- Outer door leaf of a kiosk, hinged on the right, with a window onto the instruments. 60 a year.
- Datum: hinge jamb x = 0, towards the free edge; outer face y = 0, inward; z = 0 at mid-height.
- The opening is 2000 high. The leaf's free edge is at x = 752, where it laps the other leaf.
- The hinges need 8 mm at the jamb. The frame's seal face is at y = 35.
- Lock: M22 barrel with 20 mm flats at x = 680, z = 0. Its 10 mm rods run up and down at y = 17.
- Stiffeners are welded inside at x = 160–195 and 610–645.
- Window centre: x = 388, z = 387 up. Its rubber has a 2 mm groove for the door's sheet and bends to a 32 mm radius.
- Gust: 1 kPa, 1.5 kN on the leaf.
- Rain.

The window rubber's groove asks for 2 mm sheet, and that suits a door with stiffeners. The leaf is a DC01 tray, 744 × 1990, cut flat and folded on all four sides. It clears sill and head by 5 mm each.

The flanges are 30 deep. They stiffen the edges against the gust, take the hinges, and leave 5 mm to the frame for a seal on the rim.

All four corners are welded shut along the flanges' full depth and ground flush before the leaf is painted. Left open, the 4 × 4 mm relief that the flat sheet has at the bends would leave a hole of 2 × 2 mm into the tray at each, and let rain in past that seal.

The lock's hole is a 22.5 mm circle with flats 20.5 apart, so the barrel can't turn. Rod holes of 10.6 mm in the top and bottom flanges guide the rods right at the door's edge, where the gust loads them.

The window is 304 × 584, which leaves 41 mm or more to each stiffener for the rubber's lip. The leaf is drawn head down.

The model, in CadQuery:

```python
"""Window leaf."""

import cadquery as cq

SKIN_T = 2
DOOR_H, DOOR_DEEP, HINGE_GAP = 1990, 30, 8
LEAF_EDGE = 752
LEAF_LOCK_X = 680
ROD_Y = 17
ROD_HOLE = 10.6
LOCK_FLATS = 20
DOOR_WINDOW, DOOR_WINDOW_AT = (304, 584), (388, 387)
WINDOW_R = 32
DEVICE_HOLE = 22.5


def double_d(d, flats, t):
    """A circle with two flats, against turning."""
    return cq.Workplane("ZX").circle(d / 2).extrude(t).intersect(
        cq.Workplane("ZX").rect(d, flats).extrude(t)
    )


def block(high, wide, deep, start, folds, r):
    return (
        cq.Workplane("ZX")
        .workplane(offset=start)
        .box(high, wide, deep, centered=(True, True, False))
        .edges(folds)
        .fillet(r)
    )


def pan(wide, high, deep, t):
    """A sheet with four flanges folded up, its corners welded shut and ground flush."""
    # The flat sheet is relieved 2 * t square at the bends; the weld fills these reliefs.
    return block(high, wide, deep, 0, "<Y", 2 * t).cut(
        block(high - 2 * t, wide - 2 * t, deep - t, t, "<Y", t)
    )


leaf = pan(LEAF_EDGE - HINGE_GAP, DOOR_H, DOOR_DEEP, SKIN_T).translate(
    ((LEAF_EDGE + HINGE_GAP) / 2, 0, 0)
)

lock_hole = double_d(DEVICE_HOLE, LOCK_FLATS + 0.5, SKIN_T).translate((LEAF_LOCK_X, 0, 0))
rod_holes = (
    cq.Workplane("XY", origin=(LEAF_LOCK_X, ROD_Y, -DOOR_H / 2))
    .circle(ROD_HOLE / 2)
    .extrude(DOOR_H)
)
window = block(DOOR_WINDOW[1], DOOR_WINDOW[0], SKIN_T, 0, "|Y", WINDOW_R).translate(
    (DOOR_WINDOW_AT[0], 0, -DOOR_WINDOW_AT[1])
)

result = leaf.cut(lock_hole).cut(rod_holes).cut(window)
```
